Inside a robot's forearm, a steel lug on the fixed part of the roll drive has to be stopped after 171° either way, and this key, which turns with the forearm, stops it through two polyurethane pads of 6 x 10 x 2 mm. With x measured forward from the drive's flange, the lug's foot fills x 0 to 6 and passes under the key; its rib spans x 6 to 12.5 and radius 32.5 to 42, and runs in a ring-shaped gap from radius 31 to 43.5 that ends at x 13, with solid metal beyond; at the stop its flank lies 3.5 mm from the key's middle plane. The forearm's flat outer face is 48 mm from the axis, with 10 mm free under a cover, and the key must go in and out from there; the drive's 44 N m peak gives 1.2 kN at the pads, and 300 sets are built a year.

A small piece takes 1.2 kN from either side and has to pull out sideways. It is milled from C45 bar, since the part between the pads is thin.

- **Body 7 mm wide, from 32 to 48 mm off the axis.** Each flank is cut back 2 mm for its pad, so the pads' faces lie 3.5 mm from the middle, where the lug arrives.
- **Web of 3 mm between the pads.** The push acts 3 mm ahead of the corner radius. Over a 12 mm width that is 1180 × 3 / (12 × 3² / 6) = about 200 MPa, within what C45 bears. Radii of 2.5 mm lead into the full width.
- **Body carried on to x 23.5.** Behind the gap, solid metal holds both its flanks.
- **Head 10 mm wide and 2 thick.** It rests on the forearm's outer face and sets the depth.
- **One M3 through the key at x 20.** It is clear of the lug's path and only has to keep the key in.

The model, in FreeCAD:

```python
"""J4 stop key, which stops the roll drive.

x counts forward from the elbow's axis: the face of the drive's flange, the brief's x 0, lies at x 127 here.
In the finished solid the roll axis runs along x at y 40, z 0; y points up, and z out to the side where the key is pulled out.
J4_KEY_Y goes by the forearm's own axes instead: y to its left, z up.
"""

import FreeCAD as App
import Part
from FreeCAD import Vector

J4_OFFSET = 40
CLEARANCE = {3: 3.4, 4: 4.5, 5: 5.5, 6: 6.6, 8: 9}

J4_KEY_X, J4_KEY_Y, J4_KEY_W, J4_KEY_HEAD, J4_BUFFER = (133.5, 147), (-32, -44), 7, 2, (6, 10, 2)  # x of nose and screw, y of the nose's ends; it comes out under the right cover
COVER_Y = 48

(nose, screw), (tip, root), (width, _, thickness) = J4_KEY_X, J4_KEY_Y, J4_BUFFER


def j4_key_outline(z, play=0, round_nose=True):
    r = (J4_KEY_W + play) / 2
    low, high = J4_OFFSET - r, J4_OFFSET + r
    a, b = Vector(nose, low, z), Vector(screw, low, z)
    c, d = Vector(screw, high, z), Vector(nose, high, z)
    if round_nose:
        end = Part.Arc(d, Vector(nose - r, J4_OFFSET, z), a)
    else:
        end = Part.LineSegment(d, a)
    edges = [
        Part.LineSegment(a, b).toShape(),
        Part.Arc(b, Vector(screw + r, J4_OFFSET, z), c).toShape(),
        Part.LineSegment(c, d).toShape(),
        end.toShape(),
    ]
    return Part.Face(Part.Wire(edges))


# Nose and shank
key = j4_key_outline(-tip, round_nose=False).extrude(Vector(0, 0, COVER_Y + tip))

# the nose narrows to a web between the buffers
for s in (1, -1):
    middle = J4_OFFSET + s * (J4_KEY_W / 2 - thickness + 5)
    relief = Part.makeBox(2 * (width + 2.5), 10, tip - root, Vector(nose - width - 2.5, middle - 5, -tip))
    relief = relief.makeFillet(2.5, [e for e in relief.Edges if e.BoundBox.ZLength > 1])
    key = key.cut(relief)

# head
head = j4_key_outline(COVER_Y, play=3).extrude(Vector(0, 0, J4_KEY_HEAD))
key = key.fuse(head).removeSplitter()

# clearance hole for the M3 screw, right through
hole = Part.makeCylinder(CLEARANCE[3] / 2, COVER_Y + J4_KEY_HEAD + tip + 2, Vector(screw, J4_OFFSET, -tip - 1))

result = key.cut(hole)
Part.show(result)
```
